Yaw control of a model glider comes from this surface, which swings 25° each way on the fin and carries about 4 N of air load at 25 m/s. Heights are from the firewall's middle and lengths from the upright hinge line: the tail cone ends at 18 mm, the fixed fin stops at 243, where it is 9.5 mm thick and its leading edge is 62 ahead, and nothing stands above it. Pinned hinges, whose 3 mm shanks end 16 mm from the pin, sit at 48, 135 and 222, a 2 mm thick control horn attaches to one side at 35 with its foot 6 to 17 mm aft, and 3,000 rudders are made a year.

I mould it in foam and paint it. It continues the fin's section and runs from 19.5 mm, just clear of the tail cone, to a rounded top at 296 mm. Behind the hinge it is about 68 mm deep at the foot and 53 mm at the fin's top.

Since the fin stops at 243 mm, the rudder takes the whole top. Above a 1.5 mm gap it reaches about 60 mm ahead of the hinge. That area is some 13% of the area behind the hinge, and the air on it helps the servo turn the rudder.

Both sides of the front face are bevelled 14°. With the same bevel on the fin this frees 28°, against 25° of travel.

The hinges stand in notches, with their holes drilled in a jig. The horn's flat seat lies low, between the foot and the first hinge.

The part in build123d (millimetres):

```python
"""Rudder. Its balance horn takes the whole top of the fin.

X runs up from the height of the firewall's middle, Y aft from the hinge line, Z to the right; the control horn's seat is on the left.
"""

import functools
import math
from bisect import bisect
from build123d import *

GAP = 0.1
WING = [(0, -166, 55, 25.5, 3.2), (54, -164, 54, 25, 3.2), (650, -144, 49, 22, 2.8), (900, -128, 46, 18.5, 2.2), (1000, -115, 45, 16, 1.6),
        (1040, -101, 45, 14.5, 1.2), (1075, -76, 45, 11.5, 0.6), (1095, -45, 44, 8, 0.2), (1103, -16, 40, 4.5, 0)]
WING_STATIONS = [*range(54, 900, 70), 945, 985, 1015, 1040, 1060, 1076, 1088, 1097, 1103]
EDGE_T = 3  # trailing edges
END_GAP, HINGE_GAP = 1.5, 0.5
RUDDER_BEVEL = (14, 14)
RUDDER_HINGES = (48, 135, 222)
TAIL = [(0, -86, 67, 14, 0), (11, -84, 67, 14, 0), (40, -79, 66, 12.5, 0), (95, -70, 65, 10, 0), (250, -42, 60, 7, 0), (285, -26, 58, 6, 0), (299, -4, 56, 5, 0), (305, 20, 50, 3.5, 0)]
TAIL_STATIONS = [11, 35, 65, 100, 145, 190, 228, 256, 276, 290, 299, 305]
FIN = [(8, -160, 69, 16, 0), (45, -151, 67, 16, 0), (68, -141, 66, 16, 0), (88, -130, 65, 15, 0), (135, -109, 62, 13, 0), (195, -83, 57, 11, 0),
       (243, -62, 53, 9.5, 0), (268, -48, 51, 8.5, 0), (286, -31, 49, 7, 0), (294, -12, 45, 5, 0), (296, 6, 40, 3.5, 0)]
FIN_STATIONS = [8, 38, 68, 98, 128, 158, 188, 216, 242, 262, 277, 287, 293, 296]
RUDDER_FOOT, FIN_TOP = 19.5, 243
ARM_T = 2
ARM_Z = 3.5
HORN_T = 2
HORN_SEAT = -3.5
HORN_FOOT = (6, 17, 1)
HORN_FLANGE = (14, 4.5, 20.5, 1.5)
TAIL_SERVO = (10.5, 1078, 30.5)
HINGE_D = 3
HINGE_L = 16
HINGE_NOTCH = (5.2, 7)


def tan(degrees):
    return math.tan(math.radians(degrees))


def row_at(rows, x):
    """The row at x, on curves that pass through the given rows and never overshoot them."""
    rates = [[(v - u) / (b[0] - a[0]) for u, v in zip(a, b)] for a, b in zip(rows, rows[1:])]
    slopes = [rates[0], *([2 * p * q / (p + q) if p * q > 0 else 0 for p, q in zip(a, b)] for a, b in zip(rates, rates[1:])), rates[-1]]
    k = min(max(bisect([r[0] for r in rows], x) - 1, 0), len(rows) - 2)
    h = rows[k + 1][0] - rows[k][0]
    t = (x - rows[k][0]) / h
    return [(1 + 2 * t) * (1 - t) ** 2 * a + t * (1 - t) ** 2 * h * p + t * t * (3 - 2 * t) * b + t * t * (t - 1) * h * q
            for a, b, p, q in zip(rows[k], rows[k + 1], slopes[k], slopes[k + 1])]


def block(x0, x1, y0, y1, z0, z1):
    return Solid.make_box(x1 - x0, y1 - y0, z1 - z0, Plane((x0, y0, z0)))


def drilled(at, along, d, depth):
    """A drilled hole with its point."""
    r = d / 2
    section = Face(Wire.make_polygon([(0, 0, -0.5), (r, 0, -0.5), (r, 0, depth), (0, 0, depth + r / tan(59))]))
    return Plane(Vector(at), z_dir=along) * Solid.revolve(section, 360, Axis.Z)


def ordinates(row, y):
    """Underside and top of a flying surface's section at y: four-digit thickness on a mean line that ends at the hinge."""
    _, front, rear, thick, camber = row
    s, u = max((y - front) / (rear - front), 0), max(1 - y / front, 0) if front < 0 and y < 0 else 1
    half = 5 * (thick - 0.3 * EDGE_T) * (0.2969 * s ** 0.5 - 0.126 * s - 0.3516 * s ** 2 + 0.2843 * s ** 3 - 0.1036 * s ** 4) + s * EDGE_T / 2
    mean = camber * 6.75 * u * (1 - u) ** 2
    return mean - half, mean + half


def foil(rows, x, grow=0.0):
    """The section at x, grown all round."""
    _, front, rear, thick, camber = row_at(rows, x)
    row = (x, front - grow, rear + grow, thick + 1.5 * grow, camber)
    shares = [1 - math.cos(math.radians(9 * k)) for k in range(11)]
    ys = [row[1] + (row[2] - row[1]) * s for s in shares]
    lower = [Vector(x, y, ordinates(row, y)[0] - grow * s / 2) for y, s in zip(ys, shares)]
    upper = [Vector(x, y, ordinates(row, y)[1] + grow * s / 2) for y, s in zip(ys, shares)]
    curve = Edge.make_spline(lower[:0:-1] + upper, parameters=list(range(21)))
    return Wire([curve, Edge.make_line(upper[-1], lower[-1])])


@functools.cache
def skin(name):
    rows, stations = {"wing": (WING, WING_STATIONS), "tail": (TAIL, TAIL_STATIONS), "fin": (FIN, FIN_STATIONS)}[name]
    return Solid.make_loft([foil(rows, x) for x in stations])


def bevelled(corners, bevel, way):
    """A solid with a bevelled face along the hinge line, where its corners have y 0. With way 1 the face lies just aft of the line; here all ahead of it is cut away."""
    reach = 20

    def level(z, angle):
        return Wire.make_polygon([(x, y or way * (HINGE_GAP + abs(z) * tan(angle)), z) for x, y in corners])
    return Solid.make_loft([level(-reach, bevel[1]), level(0, 0), level(reach, bevel[0])], ruled=True)


def hinge_notches(stations):
    w, l = HINGE_NOTCH
    return [block(x - w / 2, x + w / 2, -l / 2, l / 2, -20, 20) for x in stations]


def hinge_holes(stations, way, side=1):
    """Place, direction, diameter and depth of the holes for the hinges' shanks."""
    return [((side * x, way * HINGE_NOTCH[1] / 2, 0), (0, way, 0), HINGE_D, HINGE_L - HINGE_NOTCH[1] / 2) for x in stations]


def horn_seat(x):
    w, front, rear, _ = HORN_FLANGE
    return [block(x - w / 2 - GAP, x + w / 2 + GAP, -1, rear + GAP, -20, HORN_SEAT),
            block(x - HORN_T / 2 - GAP / 2, x + HORN_T / 2 + GAP / 2, HORN_FOOT[0] - GAP, HORN_FOOT[1] + GAP, -20, HORN_FOOT[2] + GAP)]


def surface_holes(stations, side):
    return hinge_holes(stations, 1, side)


def rudder_horn_x():
    return TAIL_SERVO[2] + ARM_Z + ARM_T / 2


holes = True

with BuildPart() as rudder:
    add(skin("fin"))
    add(bevelled([(0, 0), (FIN_TOP + END_GAP, 0), (FIN_TOP + END_GAP, -200), (0, -200)], RUDDER_BEVEL, 1), mode=Mode.SUBTRACT)
    add(block(0, RUDDER_FOOT, -200, 100, -20, 20), mode=Mode.SUBTRACT)
    add(hinge_notches(RUDDER_HINGES), mode=Mode.SUBTRACT)
    add(horn_seat(rudder_horn_x()), mode=Mode.SUBTRACT)
    if holes:
        add([drilled(*hole) for hole in surface_holes(RUDDER_HINGES, 1)], mode=Mode.SUBTRACT)

result = rudder.part
```
